When a 19 kg robotic mower backs into a low wall, or a post behind a wheel, at 0.5 m/s, this piece has to meet it before the wheels do, and it also closes the tail of the chassis. With x rearward from the wheels' axle, y sideways and z up from the ground, the chassis ends at x 97, with a ledge above z 140 that reaches x 101.5, and offers four bosses for 3.9 mm screws, their faces at x 111, z 118 and y ±25 and ±60; the wheels, 225 mm across, turn about z 112.5 between y 209 and 275 on each side, and a carrying handle lies above z 143. It works outdoors in sun, mud and frost; plan for 10,000 a year.

The bar must take knocks and spring back, in frost too, so it is injection moulded in an impact-modified polypropylene copolymer, stabilised against sunlight, with walls of 3 mm in the bumpers and up to 3.3 in the beam and arms. Plain polypropylene turns brittle near 0 °C. A cross beam sits on the four bosses, and two arms slope down from it to a bumper behind each wheel. The beam ends at z 139.2, which leaves 0.8 mm under the chassis's ledge and 3.8 mm under the handle.

The bumpers' fronts follow a radius of 127 mm about the axle, 14.5 mm clear of the tyre, so a knock can bend them a little before they touch. They reach from about z 55 to 116 and back to x 150, well behind the tyre at 112.5. Two upright ribs in each stop the hollow shell from folding.

The whole piece is a shell open to the front, so the tool opens along x. The screws go in from behind through four wells, 9.2 mm wide, which let the driver in and put the heads on 3 mm of plastic against the bosses.

CAD program (CadQuery, mm):

```python
"""Rear bar."""

from math import acos, radians, sin, tan
import cadquery as cq

WALL = 3.0
DRAFT = tan(radians(1.0))
CLEAR_D = 4.3
WELL_D = 9.2  # room for a screw's head and the driver
BAR_FRONT_X, BAR_SEAT_X, BAR_SCREW_Z, BAR_SCREWS = 98, 111, 118, [-60, -25, 25, 60]
BUMPER_R, BUMPER_Y = 127, (186, 272)
BUMPER_PROFILE = [(80, 54), (130, 56.5, 4), (146, 80, 70), (150, 107, 6), (142, 115, 3), (80, 117)]
WHEEL_R = 112.5


def moved_in(corners, insets):
    """The corners (u, v, radius) of an outline whose sides lie further in, each by its own inset."""
    count, spots = len(corners), [cq.Vector(c[0], c[1]) for c in corners]
    result = []
    for k, corner in enumerate(corners):
        before = (spots[k] - spots[k - 1]).normalized()
        after = (spots[(k + 1) % count] - spots[k]).normalized()
        turn = before.cross(after).z
        spot = spots[k] + (after * insets[k - 1] - before * insets[k]) * (1 / turn)
        shrink = (insets[k - 1] + insets[k]) / 2
        result.append((spot.x, spot.y, max(corner[2] - shrink, 0.5) if corner[2:] else 0))
    return result


def outline(corners, insets, y):
    """A closed side view through corners (x, z, radius), drawn at y."""
    corners = moved_in(corners, insets)
    spots = [cq.Vector(c[0], c[1]) for c in corners]
    sketch = cq.Workplane("XZ", origin=(0, y, 0))
    for k, spot in enumerate(spots):
        radius = corners[k][2]
        back = (spots[k - 1] - spot).normalized()
        ahead = (spots[(k + 1) % len(spots)] - spot).normalized()
        half = acos(back.dot(ahead)) / 2
        start = spot + back * (radius / tan(half))
        sketch = sketch.lineTo(start.x, start.y) if k else sketch.moveTo(start.x, start.y)
        if radius:
            middle = spot + (back + ahead).normalized() * (radius / sin(half) - radius)
            end = spot + ahead * (radius / tan(half))
            sketch = sketch.threePointArc((middle.x, middle.y), (end.x, end.y))
    return sketch.close()


def faceted(stock, planes, inset=0.0):
    """What is left of the stock behind each plane (point, outward normal)."""
    for point, normal in planes:
        beyond = (
            cq.Workplane(cq.Plane(origin=point, normal=normal))
            .workplane(offset=-inset)
            .rect(1000, 1000)
            .extrude(500)
        )
        stock = stock.cut(beyond)
    return stock


def well(y, x0, x1, d):
    """A round post or hole along x that is d across at x0, and grows toward x1 by its draft."""
    length = x1 - x0
    cone = cq.Solid.makeCone(
        d / 2, d / 2 + DRAFT * length, length, cq.Vector(x0, y, BAR_SCREW_Z), cq.Vector(1, 0, 0)
    )
    return cq.Workplane(obj=cone)


def bar_body(inset=0.0):
    """The cross beam, its two sloping arms, and a bumper behind each wheel."""
    front = BAR_FRONT_X - 8 - inset
    beam = [(front, 97), (123, 99, 4), (132, 133, 4), (127, 138), (front, 139.5)]
    wrist = [(front, 60), (109, 62, 4), (114, 106, 4), (110, 111), (front, 113)]
    sides = [inset * 1.1] * 4 + [0]
    ends = [
        ((150, BUMPER_Y[0], 0), (0.04, -1, 0)),
        ((130, BUMPER_Y[1], 115), (0.3, 1, 0)),
        ((130, BUMPER_Y[1], 92), (0.2, 1, -0.75)),
    ]
    sections = [(wrist, 196), (beam, 110), (beam, -110), (wrist, -196)]
    arms = cq.Solid.makeLoft([outline(corners, sides, y).val() for corners, y in sections], True)
    bumper = faceted(outline(BUMPER_PROFILE, [inset] * 5 + [-inset], 300).extrude(130), ends, inset)
    return cq.Workplane(obj=arms).union(bumper).union(bumper.mirror("XZ"))


bar = bar_body().cut(bar_body(WALL))

# Ribs in the bumpers, and four wells for the screws into the chassis
webs = [
    cq.Workplane("YZ", origin=(105, y, 90))
    .rect(1.5, 90)
    .workplane(offset=47)
    .rect(2.5, 91)
    .loft(ruled=True)
    for y in (-240, -216, 216, 240)
]
wells = [well(y, BAR_SEAT_X, 140, WELL_D + 5) for y in BAR_SCREWS]
room = bar_body(1.0)
for feature in webs + wells:
    bar = bar.union(feature.intersect(room))
for y in BAR_SCREWS:
    bar = bar.cut(well(y, BAR_SEAT_X + WALL, 140, WELL_D))
bar = bar.cut(
    cq.Workplane("YZ", origin=(100, 0, BAR_SCREW_Z))
    .pushPoints([(y, 0) for y in BAR_SCREWS])
    .circle(CLEAR_D / 2)
    .extrude(20)
)

# What lies before the rear bar: the chassis, and the room that the wheels need
chassis = cq.Workplane("XY").box(BAR_FRONT_X, 640, 200, centered=(False, True, False))
wheel_room = cq.Workplane("XZ", origin=(0, 320, WHEEL_R)).circle(BUMPER_R).extrude(120)
bar = bar.cut(chassis).cut(wheel_room).cut(wheel_room.mirror("XZ"))

result = bar
```
